- The duct round a boat thruster's propeller, which also hangs the thruster from its plate. Datum: the duct's mouth, on the propeller's axis; sizes run aft.
- Propeller: 88 mm across, its tips between 20 and 32 mm.
- Plate: flat, 52 mm above the axis, with M4 screws at 8, 30 and 52 mm, each 18 mm to either side.
- Motor base: four arms at right angles, ending at radius 45.4 mm in blocks 8 mm wide, from 0 to 12 mm. Both sides and the bottom take screws at 6 mm, with shoulders 4 mm across and 2 mm long.
- Tail cone: two such blocks at the sides, from 47 to 59 mm, screwed at 53 mm. These screws' shoulders are 4 mm across and 4 mm long. All five heads are 7 mm across.
- A guard ring covers the first 25.8 mm. Its inner radius is 47.5 mm at the mouth and 47.8 mm near its aft end, where its outer radius is 50 mm. A notch at its top, 50 to 53 mm wide, runs from 1.5 mm to its aft end and leaves room for what reaches up to the plate.
- A knock of 1.6 kN at the bottom may break this part, but nothing above it.
- Fresh water, gravel; 300 a year.

This is the part meant to break, so spares must be cheap and alike. At 300 a year that pays for a mould, and PC-ABS is tough enough for small knocks.

The bore is narrowest, 44.7 mm in radius, at 43 mm. It opens both ways from there, which is where the mould's cores part. The propeller's tips have 0.8 to 1.0 mm of gap. Outside, a step at 26 mm lets the guard lie flush.

Six 11 mm bosses, tied by 2.4 mm ribs, take M4 heat-set inserts; a slide forms them. A 1.6 kN knock from the side, 102 mm below, would pull about 1.3 kN on each insert of one row. The duct's wall is weaker: beside the bosses, where it is 2 to 5 mm thick, that knock bends it by some 30 N m a side. That is over 200 MPa, and PC-ABS bears about 60. So the part should crack there first, at less than half that knock, and spare all above it, which needs testing.

Grooves at both ends locate the arm and tail blocks. The five shoulder screws pass plain 4.1 mm holes and tighten on the blocks' own inserts, so the plastic carries no preload.

The part in FreeCAD (millimetres):

```python
"""Nozzle. z runs aft from the mouth, and y up to the plate. UP, DOWN and AFT are named for the boat's axes; here they are z, -z and x."""

import math

import FreeCAD as App
import Part
from FreeCAD import Vector

SIDES = (-1, 1)  # port, starboard
UP = Vector(0, 0, 1)
DOWN = Vector(0, 0, -1)
AFT = Vector(1, 0, 0)
INSERT_HOLE = 5
DUCT_R = 50
BORE_R = 44.7
DUCT_L = 60
MOUNT_Y = 52
MOUNT_BOSS_X, MOUNT_ROWS, MOUNT_BOSS_D, MOUNT_RIB, MOUNT_DEEP = 18, (8, 30, 52), 11, 2.4, 8.5
MOUNT_SCREWS = [(side * MOUNT_BOSS_X, z) for side in SIDES for z in MOUNT_ROWS]
GUARD_RING = 26
GUARD_T = 2.2
ARM_END_R, ARM_END_W, ARM_END_L, ARM_SCREW_Z, ARM_GROOVE_R = 45.4, 8, 12, 6, 45.7
SHOULDER_D = 4
SHOULDER_PLAY = 0.1
TAIL_SHOULDER = 4
TAIL_SCREW_R = ARM_END_R + TAIL_SHOULDER
TAIL_Z = 43
TAIL_SCREW_Z = 53
TAIL_PAD_W = 9


def screw_place(turn, z):
    """The place of a radial screw, turned about the duct's axis."""
    return App.Placement(Vector(), App.Rotation(UP, turn)) * App.Placement(Vector(0, 0, z), App.Rotation(Vector(0, 1, 0), 90))


ARMS = [screw_place(90 * k, ARM_SCREW_Z) for k in range(4)]  # z runs out along an arm's screw
SCREWED_ARMS = [ARMS[k] for k in (0, 2, 3)]  # sides and bottom, where a screwdriver reaches with the thruster on the boat
TAIL_ARMS = [screw_place(turn, TAIL_SCREW_Z) for turn in (0, 180)]


def drafted(length, width, depth, taper, start, way):
    """A block with its length along x, centred on start, that runs along way and narrows by the taper."""
    inset = depth * math.tan(math.radians(taper))
    x, z = length / 2, width / 2
    block = Part.makeWedge(-x, 0, -z, -z + inset, -x + inset, x, depth, z, z - inset, x - inset)
    block.Placement = App.Placement(start, App.Rotation(AFT, way, AFT.cross(way), "YXZ"))
    return block


def around(shape, count):
    """Copies of a shape, evenly spaced about the duct's axis."""
    return [shape.rotated(Vector(), UP, 360 * k / count) for k in range(count)]


def mount_pad():
    """Six bosses, tied by ribs. Drawn with y for the duct's z, then stood up under the plate."""
    deep, taper = 14, -1
    boss_r = MOUNT_BOSS_D / 2
    foot_r = boss_r - deep * math.tan(math.radians(taper))
    bosses = [Part.makeCone(boss_r, foot_r, deep, Vector(x, z, 0)) for x, z in MOUNT_SCREWS]
    long_ribs = [drafted(MOUNT_RIB, MOUNT_ROWS[-1] - MOUNT_ROWS[0], deep, taper, Vector(side * MOUNT_BOSS_X, MOUNT_ROWS[1], 0), UP) for side in SIDES]
    cross_ribs = [drafted(2 * MOUNT_BOSS_X, MOUNT_RIB, deep, taper, Vector(0, z, 0), UP) for z in MOUNT_ROWS]
    pad = cross_ribs[0]
    for shape in long_ribs + cross_ribs[1:] + bosses:
        pad = pad.fuse(shape)
    pad = pad.removeSplitter()
    pad = pad.transformed(App.Placement(Vector(0, MOUNT_Y, 0), App.Rotation(AFT, 90)).toMatrix())
    return pad.cut(Part.makeCylinder(BORE_R + 1.2, DUCT_L))


def nozzle_moulding():
    """Parted at its shoulder outside, and at its throat inside."""
    step = DUCT_R - GUARD_T - 0.2
    points = [(DUCT_R - 2.6, DUCT_L), (BORE_R + 0.3, DUCT_L), (BORE_R, TAIL_Z), (BORE_R + 0.5, 0), (step - 0.7, 0), (step - 0.3, 0.5), (step, GUARD_RING), (DUCT_R, GUARD_RING)]
    points = [Vector(r, 0, z) for r, z in points]

    # the outside leaves the shoulder along (-0.015, 1) and curves in to the tail
    start, end = points[-1], points[0]
    inward = Vector(-1, 0, -0.015).normalize()
    chord = end - start
    radius = chord.Length ** 2 / (2 * chord.dot(inward))
    centre = start + inward * radius
    middle = centre + ((start + end) * 0.5 - centre).normalize() * radius
    outside = Part.Arc(start, middle, end).toShape()
    profile = Part.Face(Part.Wire([Part.makePolygon(points), outside]))
    nozzle = profile.revolve(Vector(), UP, 360)

    nozzle = nozzle.fuse(mount_pad())

    # flat seats for the tail screws' heads
    seat = drafted(3, TAIL_PAD_W, 26, -0.6, Vector(TAIL_SCREW_R - 1.55, 0, TAIL_SCREW_Z + TAIL_PAD_W / 2), DOWN)
    nozzle = nozzle.multiFuse(around(seat, len(TAIL_ARMS))).removeSplitter()

    for mouth, arms, deep in ((0, ARMS, ARM_SCREW_Z), (DUCT_L, TAIL_ARMS, DUCT_L - TAIL_SCREW_Z)):  # grooves that clock the motor base and the tail cone
        groove = drafted(3, ARM_END_W + 0.5, deep + ARM_END_L / 2 + 0.1, 0.6, Vector(ARM_GROOVE_R - 1.5, 0, mouth), DOWN if mouth else UP)
        nozzle = nozzle.cut(around(groove, len(arms)))

    return nozzle.cut([Part.makeCylinder(INSERT_HOLE / 2, MOUNT_DEEP, Vector(x, MOUNT_Y, z), Vector(0, -1, 0)) for x, z in MOUNT_SCREWS])


screw_hole = Part.makeCylinder((SHOULDER_D + SHOULDER_PLAY) / 2, 7, Vector(0, 0, DUCT_R - 7))
nozzle = nozzle_moulding().cut([screw_hole.transformed(arm.toMatrix()) for arm in SCREWED_ARMS + TAIL_ARMS])

result = nozzle.removeSplitter()
Part.show(result)
```
